- Scrubbing surface of a pool robot's roller, split into ten equal pieces round it; 400,000 pieces a year.
- The owner replaces worn pieces by hand, without tools.
- Datum: roller axis, 52 mm above the pool floor, and the roller's middle.
- Core: 30.9 mm radius in the middle, 30 mm at its ends, 88 mm either way. It has ten lengthwise dovetail grooves, 3.2 mm deep. Each groove's neck is 2.2 mm wide in the middle and 4.7 mm at the ends; its foot is 1.6 mm wider.
- The roller turns at 84 rpm while the robot travels at 0.19 m/s.
- It must touch tile, concrete and liner without scratching, and let grit pass to an inlet behind.
- Chlorinated water, 15 to 35 °C.

Soft TPE both scrubs without scratching and snaps into the groove. Each stave covers 36° of the core and runs its full 175 mm.

Its key follows the groove but ends in a wedge that finds the neck. Behind the wedge it is 0.4 mm wider than the neck on each side, enough to hold and still be pushed in by thumb.

Two rows of blades reach 52.5 mm from the axis, so they overlap the floor by 0.5 mm. To pass, each blade, 20 mm long, bends back about 4 mm at its tip. They are about 2 mm thick at the root and 1.3 mm at the tip. One row is cut into four segments and the other into seven, so the gaps for grit overlap only in two strips, each under 2 mm wide.

The two rows lean 9° either way from the middle. In a soft material they and the dovetail strip out of a two-part mould, so 400,000 pieces a year need no slides.

The model, in FreeCAD:

```python
"""Brush skin. One of the staves that cover the core, with two rows of blades. Its dovetail snaps into a groove, so a worn one is changed by hand."""

import math
import FreeCAD as App
import Part
from FreeCAD import Vector

FINE_DRAFT = math.tan(math.radians(0.6))
FRONT_AXLE = (-130, 50)
RIDE = 2  # the axle's height, 50, counts from a level so far above the pool floor
BLADE_BEND = 0.5  # the blades reach so far past the floor, which bends each soft blade back as it passes, and it scrubs; the blades are drawn straight, as moulded
BRUSH_R = FRONT_AXLE[1] + RIDE + BLADE_BEND
BRUSH_HALF, CORE_R, SKIN_R, BLADE_ROWS = 88, 30, 32.5, 20
BLADE_CUTS = [(4, 5), (7, 8)]  # rows in turn: segments, gap
STAVES = BLADE_ROWS // len(BLADE_CUTS)
BRUSH_KEY = (1.1, 1.9, 3.2)  # the dovetail under each stave: half its neck, half its foot, depth
KEY_LEAD = (0.9, 1.2)  # the stave's dovetail ends in a wedge that finds the groove's mouth: half its tip, length


def grooved_round(z):
    """Section of the core. It tapers from its mouth at z = 0, so its dovetail grooves widen outward. They have the shape of the staves' keys."""
    neck, foot, deep = BRUSH_KEY
    tip, long = KEY_LEAD
    lean, r = 1.35 * z * FINE_DRAFT, CORE_R + (BRUSH_HALF - z) * FINE_DRAFT
    groove = [
        (r - deep, tip + lean),
        (r - deep + long, foot + lean - (foot - neck) * long / (deep - 0.8)),
        (r - 0.8, neck + lean),
        (math.sqrt(r**2 - (neck + lean)**2), neck + lean),
    ]
    points = [Vector(u, -v, z) for u, v in groove[::-1]] + [Vector(u, v, z) for u, v in groove]
    edges = []
    for k in range(STAVES):
        here, halfway, following = (App.Rotation(Vector(0, 0, 1), (k + step) * 360 / STAVES) for step in (0, 0.5, 1))
        corners = [here.multVec(p) for p in points]
        edges += [Part.LineSegment(a, b).toShape() for a, b in zip(corners, corners[1:])]
        edges.append(Part.Arc(corners[-1], halfway.multVec(Vector(r, 0, z)), following.multVec(points[0])).toShape())
    return Part.Wire(edges)


def blade_section(x, half, z0, z1):
    return Part.makePolygon([Vector(x, -half, z0), Vector(x, half, z0), Vector(x, half, z1), Vector(x, -half, z1), Vector(x, -half, z0)])


blades, pitch, end = [], 360 / BLADE_ROWS, BRUSH_HALF - 0.5
for row, (count, gap) in enumerate(BLADE_CUTS):
    long = (2 * end - 1 - (count - 1) * gap) / count
    for k in range(count):
        z = 0.5 - end + k * (long + gap)
        root = blade_section(SKIN_R - 1, 1.05, z, z + long)
        tip = blade_section(BRUSH_R, 0.65, z + 0.5, z + long - 0.5)
        blade = Part.makeLoft([root, tip], True, True)
        blades.append(blade.rotated(Vector(0, 0, 0), Vector(0, 0, 1), (row - 0.5) * pitch))

stave = Part.makeCylinder(SKIN_R, 2 * end, Vector(0, 0, -end), Vector(0, 0, 1), 2 * (pitch - 0.2))
stave = stave.rotated(Vector(0, 0, 0), Vector(0, 0, 1), 0.2 - pitch)
stave = stave.fuse(blades)
cup = Part.makeLoft([grooved_round(0), grooved_round(BRUSH_HALF)], True, True)
stave = stave.cut([cup, cup.mirror(Vector(0, 0, 0), Vector(0, 0, 1))])

result = stave.removeSplitter()
Part.show(result)
```
